Each robot carries food on three of these trays, 4,500 a year, with 10 kg on each and at times 150 N pressed down 190 mm ahead of the middle. From the middle of the tray's floor, front −y, it stands between pillars 370 mm apart (y −120 to 107), may widen from there to 430 mm ahead of y −124 and reach 215 mm to front and rear, and needs a flat area of 280 x 340 mm; it rests on steel brackets 13 mm below the floor, where M4 screws at (±150,±37.5) reach up 9 mm through washers 9 mm across and 0.8 mm thick. A closed hoop of 10 mm square tube, 275 wide and 350 long on its centre line with R35 corners, lies against the floor's underside to stiffen it. Hot dishes, spills and daily washing are normal.

Hot dishes and a hand on the edge call for a tougher plastic than plain ABS, so the tray is moulded in PC-ABS.

The floor is 3 mm thick. Ribs every 25 mm reach down to the bracket level, 13 mm below the floor. They are 1.9 mm at the root, under two thirds of the wall, to limit sink marks. An 11 mm channel through the ribs takes the hoop with 0.5 mm a side for adhesive.

Between the pillars the tray is 368 mm wide, 1 mm free on each side; ahead of them it widens to about 412 mm. A rim 5 mm high holds spills. The floor narrows to 317 mm at its waist, still enough for the flat area.

The four screw bosses stand on rib crossings, which spreads their load. They take M4 heat-set inserts, so the screws can be undone often. Below each insert the hole is wider for a loosened screw, with a 12 mm recess for its washer.

The model, in CadQuery:

```python
"""Tray."""

import math

import cadquery as cq

SIDES = (1, -1)


def grid(dx, dy, x=0, y=0):
    """The corners of a dx by dy rectangle about x, y."""
    return [(x + i * dx / 2, y + j * dy / 2) for i in SIDES for j in SIDES]


WALL = 3
DRAFT = 1
ROOT_R = WALL / 2  # inside corners between moulded walls
GATE_FLAT = 1  # taken off a sloping rim where its gate is cut
BASE_R = 250
TRAY_RIM, TRAY_RIM_R, TRAY_SKIRT, TRAY_DEPTH, TRAY_SLOPE, RIB_T, RIB_PITCH, RIB_RING = 5, 3, 7, 13, 25, 1.9, 25, 45
HOOP = (275, 350)
HOOP_R = 35
HOOP_TUBE = 10
HOOP_GAP = 0.5
TRAY_SCREW_L = 12
INSERT_L = 4
KEEPER_D = 9
KEEPER_T = 0.8
TRAY_EDGE = [(0, -214, 710), (176, -194, 66), (210, -130, 9), (184, -121, 6), (184, 194, 64), (0, 214, 710)]
TRAY_DISH = [(0, -203, 700), (173, -184, 56), (173, -118, 35), (164, -94, 35), (164, 74, 35), (173, 98, 35), (173, 184, 54), (0, 203, 700)]
BRACKET_T = 3
TRAY_SCREWS = grid(12 * RIB_PITCH, 3 * RIB_PITCH)
INSERT_UP = TRAY_SCREW_L - BRACKET_T - INSERT_L  # below the insert there is room for the thread of a loosened screw


def tan(degrees):
    return math.tan(math.radians(degrees))


def whole(half):
    """An outline from its half, which starts and ends on x = 0."""
    return half + [(-x, *rest) for x, *rest in half[-2:0:-1]]


def rounded(corners, z):
    """An outline inside the corners (x, y, radius), at height z."""
    points = [cq.Vector(x, y) for x, y, _ in corners]
    outline = cq.Workplane("XY", origin=(0, 0, z))
    for k, here in enumerate(points):
        radius = corners[k][2]
        back = (points[k - 1] - here).normalized()
        on = (points[(k + 1) % len(points)] - here).normalized()
        half = back.getAngle(on) / 2
        start = here + back * (radius / math.tan(half))
        middle = here + (back + on).normalized() * (radius / math.sin(half) - radius)
        end = here + on * (radius / math.tan(half))
        outline = outline.lineTo(start.x, start.y) if k else outline.moveTo(start.x, start.y)
        outline = outline.threePointArc((middle.x, middle.y), (end.x, end.y))
    return outline.close()


def tray_body(wall=0):
    """A tray about the middle of its floor."""
    edge = rounded(whole(TRAY_EDGE), -TRAY_SKIRT)
    dish = rounded(whole(TRAY_DISH), TRAY_RIM - wall)
    if wall:
        edge = edge.offset2D(-wall)
        dish = dish.offset2D(wall * tan(22.5))
    return (
        edge.extrude(TRAY_SKIRT + TRAY_RIM - wall, taper=TRAY_SLOPE)
        .cut(dish.extrude(-TRAY_RIM, taper=45))
        .faces(">Z")
        .edges()
        .fillet(max(TRAY_RIM_R - wall, ROOT_R))
        .faces("|Z")
        .faces("<Z[1]")
        .edges()
        .fillet(ROOT_R + wall)
    )


def peg(start, way, d, length, draft=DRAFT):
    """A drafted boss or core pin: d across at its start, and wider along the way (narrower if the draft is negative)."""
    return cq.Solid.makeCone(d / 2, d / 2 + length * tan(draft), length, cq.Vector(*start), cq.Vector(*way))


def gate_flat(part):
    """Trims the rearmost edge of the part for its gate."""
    y = part.val().BoundingBox().ymax - GATE_FLAT
    return part.cut(cq.Workplane("XZ", origin=(0, y, 0)).rect(2 * BASE_R, 2 * BASE_R).extrude(-2 * GATE_FLAT))


def hoop_side(side):
    """The space within the outer (1) or inner (-1) wall of the hoop's channel."""
    out = side * (HOOP_TUBE / 2 + HOOP_GAP)
    outline = cq.Sketch().rect(*(size + 2 * out for size in HOOP)).vertices().fillet(HOOP_R + out)
    return cq.Workplane("XY", origin=(0, 0, -2)).placeSketch(outline).extrude(-TRAY_DEPTH, taper=-side * 2 * DRAFT)


tip = RIB_T / 2 - (TRAY_DEPTH - WALL) * tan(DRAFT)
rib = [(-tip, -TRAY_DEPTH), (tip, -TRAY_DEPTH), (RIB_T / 2, -2), (-RIB_T / 2, -2)]
channel = hoop_side(1).cut(hoop_side(-1))  # for the hoop

ribs = cq.Workplane("XZ").polyline([(RIB_RING + r, z) for r, z in rib]).close().revolve(360, (0, 0, 0), (0, 1, 0))
for plane, count in (("XZ", 13), ("YZ", 14)):
    profiles = cq.Workplane(plane).workplane(offset=-BASE_R)
    for k in range(count):
        x = (k - (count - 1) / 2) * RIB_PITCH
        profiles = profiles.polyline([(x + r, z) for r, z in rib]).close()
    ribs = ribs.union(profiles.extrude(2 * BASE_R))
# the ribs run out toward the rim
ribs = ribs.intersect(rounded(whole(TRAY_DISH), -2.5).offset2D(-TRAY_RIM).extrude(-TRAY_DEPTH, taper=50))
ribs = ribs.cut(channel)

part = tray_body().cut(tray_body(WALL)).union(ribs)
for x, y in TRAY_SCREWS:
    part = part.union(cq.Workplane(obj=peg((x, y, -TRAY_DEPTH), (0, 0, 1), 10, TRAY_DEPTH - 2)))
# for M4 heat-set inserts
part = part.cut(cq.Workplane("XY", origin=(0, 0, -TRAY_DEPTH)).pushPoints(TRAY_SCREWS).circle(2.5).extrude(TRAY_DEPTH - WALL))
for d, depth in ((5.6, INSERT_UP), (KEEPER_D + 3, KEEPER_T)):  # room for the screw's thread, and for its washer
    for x, y in TRAY_SCREWS:
        part = part.cut(cq.Workplane(obj=peg((x, y, depth - TRAY_DEPTH), (0, 0, -1), d, depth)))

result = gate_flat(part)
```
